Each of a racing quadcopter's four motors stands on an arm, the same at every corner. Measured outward (u) and across (w) from the motor's axis, M3 root screws pass at u = −69.5, w = ±7.5 and at u = −86, w = 0. The motor has four M3 threads at 45° to u, two on a 16 mm circle and two on a 19 mm one. Its bell is 27.9 mm across, and its shaft, with a 6 mm clip, hangs 2 mm below its base. Three leads in a sleeve 4.4 × 1.8 mm go down to a speed controller under the arm, which needs air from above between u = −55 and −45. A hard landing pushes up with 270 N at u = −4.2, and the arm must spring back from it. The root is 4 mm high between post and deck. We need 8,000 a year.

The landing decides the material. At the root screws the section is 22 mm less two 3.2 mm holes, and 4 mm thick: a modulus of 41.6 mm³. The stress is 270 × 65.3 / 41.6 = 424 MPa. Carbon-fibre epoxy at 600 MPa stands that and springs back, while 6061-T6 aluminium yields at 276 MPa.

The arm is routed from flat 4 mm sheet. Its outline, slots and root holes are symmetrical about its length, so one shape fits every corner.

It narrows to about 17 mm behind the motor and widens again to a pad under it. The lead slot, 4.6 × 8 mm, lies just outside the bell. It is chamfered by 0.6 mm on both faces, because a routed carbon edge would cut the sleeve. A 7.5 mm hole clears the shaft clip. The air vent is a lengthwise slot of 8.5 × 2.2 mm, which takes little from the width.

The part in CadQuery (millimetres):

```python
"""Arm."""

import math
import cadquery as cq

ARM_T = 4
M3_HOLE = 3.2
ROOT_U, ROOT_W, INNER_U = -69.5, 7.5, -86
ROOT_SCREWS = [(ROOT_U, -ROOT_W), (ROOT_U, ROOT_W), (INNER_U, 0)]
ARM_EDGE = [(17, 4.5, 12), (11.5, 13, 12), (2.5, 17.3, 1.5), (-9, 14, 8), (-17.5, 8.3, 8), (-40, 9.6, 4), (-44, 11, 4), (-70.5, 11, 4), (-90.3, 4, 3)]
MOTOR_CROSS = (16, 19)  # the standard cross of four M3 on a 22 mm motor
MOTOR_HOLES = [(MOTOR_CROSS[k % 2] / 2, 45 + 90 * k) for k in range(4)]
CLIP_HOLE = 7.5
WIRE_SLOT_U, WIRE_SLOT, SLOT_CHAMFER = -18.3, (4.6, 8), 0.6
VENT_U, VENT = -50, (8.5, 2.2)


def polar(radius, angle):
    return radius * math.cos(math.radians(angle)), radius * math.sin(math.radians(angle))


def plate(corners):
    """A plate of the arm's thickness through corners (x, y, radius)."""
    body = cq.Workplane("XY").polyline([c[:2] for c in corners]).close().extrude(ARM_T)
    for x, y, radius in corners:
        body = body.edges(cq.selectors.NearestToPointSelector((x, y, ARM_T / 2))).fillet(radius)
    return body


def about_x(half):
    """The corners of an outline whose +y half is given."""
    return half + [(c[0], -c[1], *c[2:]) for c in reversed(half) if c[1]]


wire_slot = (
    cq.Workplane("XY")
    .center(WIRE_SLOT_U, 0)
    .rect(*WIRE_SLOT)
    .extrude(ARM_T)
    .edges("|Z")
    .fillet(1.5)
)
vent = cq.Workplane("XY").center(VENT_U, 0).slot2D(*VENT).extrude(ARM_T)
clip_hole = cq.Workplane("XY").circle(CLIP_HOLE / 2).extrude(ARM_T)
screw_holes = (
    cq.Workplane("XY")
    .pushPoints(ROOT_SCREWS + [polar(*hole) for hole in MOTOR_HOLES])
    .circle(M3_HOLE / 2)
    .extrude(ARM_T)
)

around_slot = cq.selectors.BoxSelector(
    (WIRE_SLOT_U - WIRE_SLOT[0] / 2 - 1, -WIRE_SLOT[1] / 2 - 1, -1),
    (WIRE_SLOT_U + WIRE_SLOT[0] / 2 + 1, WIRE_SLOT[1] / 2 + 1, ARM_T + 1),
    boundingbox=True,
)

arm = (
    plate(about_x(ARM_EDGE))
    .cut(wire_slot)
    .cut(vent)
    .edges("not |Z")
    .edges(around_slot)
    .chamfer(SLOT_CHAMFER)
    .cut(clip_hole)
    .cut(screw_holes)
)

result = arm
```
